For sit-ups, a weight bench's user hangs the knees over two padded rolls at the seat's front, and the base inside the seat pad has to bear them as well as the sitter: up to 1,275 N on one roll. With distances taken forward from the seat's hinge, the pad widens from 320 mm near the hinge to about 370 mm in front, its front face stands at 477 mm, and a 96 mm wide gap between the rolls runs back to 404 mm; foam must cover all edges. The base lies on two rails 25 mm from the middle and on a crossbar from 325 to 370 mm, and is held by M8 screws at 101 mm (25 mm from the middle) and 348 mm (70 mm from the middle), whose nuts have 10 mm barrels; 20,000 a year.

The knees load the pad ahead of its last support, so the board needs two ears that stand out past the crossbar. Each is 100 mm wide and reaches from 388 to 455 mm, with a 128 mm gap between them that leaves 16 mm for foam on each side of the pad's own gap.

The ears settle the thickness. With 1,275 N near the tip, 47 mm from the root, 18 mm plywood sees 1,275 x 47 / 5,400 = 11 MPa; 12 mm would see 25 MPa.

Along the sides the outline follows the pad about 18 mm inside its edge, from 290 mm wide at the rear to 328 mm in front. Outer corners are rounded by 20 mm and those of the gap by 15 mm, which suits a router. Four 10 mm holes take the nuts, two over the rails and two over the crossbar.

The part in OpenSCAD (millimetres):

```openscad
// Seat board.

$fn = 96;

RAIL = [40, 20, 4];
GUIDE = [75, 20, 4];
PLATE = 4;
GAP = 0.5;
SEAT_RAIL_L = 325;
SEAT_SCREWS = [101];
CROSSBAR_SCREW = [23, 70];
BOARD_T = 18;
SEAT_BOARD = [[75, 145, 20], [455, 164, 20], [455, 64, 15], [388, 64, 15]];  // its ears bear the knees
TEE_D = 10;
LINK_Y = GUIDE[1] / 2 + GAP;
SEAT_Y = LINK_Y + PLATE + GAP + RAIL[1] / 2;
SEAT_HOLES = [for (x = SEAT_SCREWS, s = [-1, 1]) [x, s * SEAT_Y]];
CROSSBAR_HOLES = [for (s = [-1, 1]) [SEAT_RAIL_L + CROSSBAR_SCREW[0], s * CROSSBAR_SCREW[1]]];
eps = 0.1;

function mirrored(half) = concat(
    half,
    [for (i = [len(half) - 1 : -1 : 0]) [half[i][0], -half[i][1], half[i][2]]]
);

function xy(c) = [c[0], c[1]];
function unit(v) = v / norm(v);

// Arc of radius r that rounds corner p between its neighbours a and b
function fillet(a, p, b, r) =
    let (
        u = unit(a - p),
        v = unit(b - p),
        angle = acos(u * v),
        centre = p + unit(u + v) * r / sin(angle / 2),
        start = p + u * r / tan(angle / 2) - centre,
        from = atan2(start[1], start[0]),
        sweep = sign(cross(-u, v)) * (180 - angle),
        n = ceil($fn * abs(sweep) / 360)
    )
    [for (i = [0 : n]) centre + r * [cos(from + sweep * i / n), sin(from + sweep * i / n)]];

function rounded(corners) =
    let (n = len(corners))
    [for (i = [0 : n - 1])
        each fillet(
            xy(corners[(i + n - 1) % n]),
            xy(corners[i]),
            xy(corners[(i + 1) % n]),
            corners[i][2]
        )];

corners = mirrored(SEAT_BOARD);

module board() {
    linear_extrude(BOARD_T)
        polygon(rounded(corners));
}

difference() {
    board();
    for (p = concat(SEAT_HOLES, CROSSBAR_HOLES))
        translate([p[0], p[1], -eps])
            cylinder(d = TEE_D, h = BOARD_T + 2 * eps);
}
```
